The horn passes a servo's torque to the next piece of a robot arm. Four joints use one each, so 40,000 are needed a year.

- Servo shaft: 25-tooth spline, 5.9 mm across, teeth 0.3 mm deep, no play allowed. The shaft ends 1.5 mm below the horn's outer face; the servo's collar lies 6.5 mm below that face.
- An M3 screw on the axis pulls the horn on.
- Driven piece: a five-sided recess 1.5 mm deep, 18 mm across its flats, its point 11.5 mm from the axis.
- Four 2.2 x 7 mm screws come through 2.5 mm of the driven piece, on a 16 mm circle.
- Torque: 0.9 N·m in use, 1.2 N·m at stall, in both directions.
- Students take it off and refit it.

The spline decides the material. Only 3.4 mm of shaft reaches into the horn, 3 mm of it past the lead-in. At stall the teeth carry 1.2 / 0.0028 = 430 N on 25 × 0.3 × 3 = 22 mm², or 19 MPa. Glass-filled nylon takes that with a good margin, and moulding forms the teeth on a core pin.

The plate is 2 mm thick and five-sided, 17.7 mm across, so it drops into the recess with 0.15 mm a side and can go in only one way round. The four screws take the torque, 38 N each at stall, or 7 MPa on the driven piece's 2.5 mm. Should the joint slip, they touch the sides of their 2.5 mm holes after 1.1° and the plate meets the recess only after 1.7°, so the recess is a backstop.

Screws 7 mm long leave 4.5 mm for the horn, so four bosses reach exactly that depth. Two crossed ribs, 1.6 mm wide, tie them to the 9.2 mm hub. The whole horn is 4.9 mm high and stays 1.6 mm clear of the servo's collar.

The part in build123d (millimetres):

```python
"""Horn. Keyed horn of the large servos: its face on z = 0, its hub below"""

from math import cos, radians, sin, tan
from build123d import *

DRAFT = 1
PILOT_D = 1.7
M3_HOLE = 3.2
LARGE = dict(length=42, width=20.5, axis=10.25, top=37.5, collar=39.5, tip=44.5, ear=28, ear_t=2.5, ears=54, holes=(48, 10), hole_d=3.4, spline=5.9, teeth=25, thread=3, lead_z=6.5)
SPLINE_DEPTH = 0.3
HORN_R, HORN_FLAT, HORN_H, HORN_BOSS_H, HORN_PLATE, HORN_FLOOR = 10.2, 8.85, 4.9, 4.5, 2, 1.5
HORN_PCD = 16
SEAT_HALF, SEAT_NOSE = 9, 11.5
BOTTOM = (Align.CENTER, Align.CENTER, Align.MIN)
TOP = (Align.CENTER, Align.CENTER, Align.MAX)


def lean(height, angle=DRAFT):
    return height * tan(radians(angle))


def polar(radius, angle):
    return radius * cos(radians(angle)), radius * sin(radians(angle))


def outline(points, plane=Plane.XY):
    """A closed outline through corners (u, v) or (u, v, radius)."""
    clockwise = sum(a[0] * b[1] - a[1] * b[0] for a, b in zip(points, [*points[1:], points[0]])) < 0
    with BuildSketch(plane) as shape:
        Polygon(*[p[:2] for p in (points[::-1] if clockwise else points)], align=None)
        for u, v, radius in (p for p in points if len(p) == 3):
            fillet(shape.vertices().sort_by_distance((u, v, 0))[0], radius)
    return shape.sketch


def both_sides(points):
    """The corners given for +v, and their mirror images."""
    return [*points, *((p[0], -p[1], *p[2:]) for p in reversed(points) if p[1])]


def horn_seat(grow=0, back=None):
    """Corners of the five-sided seat that keys a horn; with back it is a channel that long."""
    half = SEAT_HALF + grow
    rear = (-half, half, 1 + grow) if back is None else (-back, half + lean(back))
    return both_sides([rear, (6 + grow / 2, half, 1 + grow), (SEAT_NOSE + 1.2 * grow, 0, 1 + grow)])


def spline(servo, z):
    """The serrated output of a servo, 25 teeth on 5.9 mm; a horn pushes on without play."""
    return outline([polar(servo["spline"] / 2 - SPLINE_DEPTH * (k % 2), 180 * k / servo["teeth"]) for k in range(2 * servo["teeth"])], Plane.XY.offset(z))


HORN_HOLES = [polar(HORN_PCD / 2, 45 + 90 * k) for k in range(4)]

with BuildPart() as horn:
    with BuildSketch():
        add(outline(horn_seat(HORN_FLAT - SEAT_HALF)))
        Circle(HORN_R, mode=Mode.INTERSECT)
    extrude(amount=HORN_PLATE, dir=(0, 0, -1))
    with BuildSketch(Plane.XY.offset(-HORN_PLATE)):
        Circle(4.6)
        for angle in (45, 135):
            Rectangle(HORN_PCD, 1.6, rotation=angle)
    extrude(amount=HORN_H - HORN_PLATE, dir=(0, 0, -1))
    with Locations(*[(x, y, -HORN_PLATE) for x, y in HORN_HOLES]):
        Cylinder(2.15, HORN_BOSS_H - HORN_PLATE, align=TOP)
    extrude(spline(LARGE, -HORN_FLOOR), amount=HORN_H, dir=(0, 0, -1), mode=Mode.SUBTRACT)
    with Locations((0, 0, -HORN_H)):
        Cone(LARGE["spline"] / 2 + 0.05, LARGE["spline"] / 2 - 0.35, 0.4, align=BOTTOM, mode=Mode.SUBTRACT)
    Hole(M3_HOLE / 2)
    with Locations(*HORN_HOLES):
        Hole(PILOT_D / 2)

result = horn.part
```
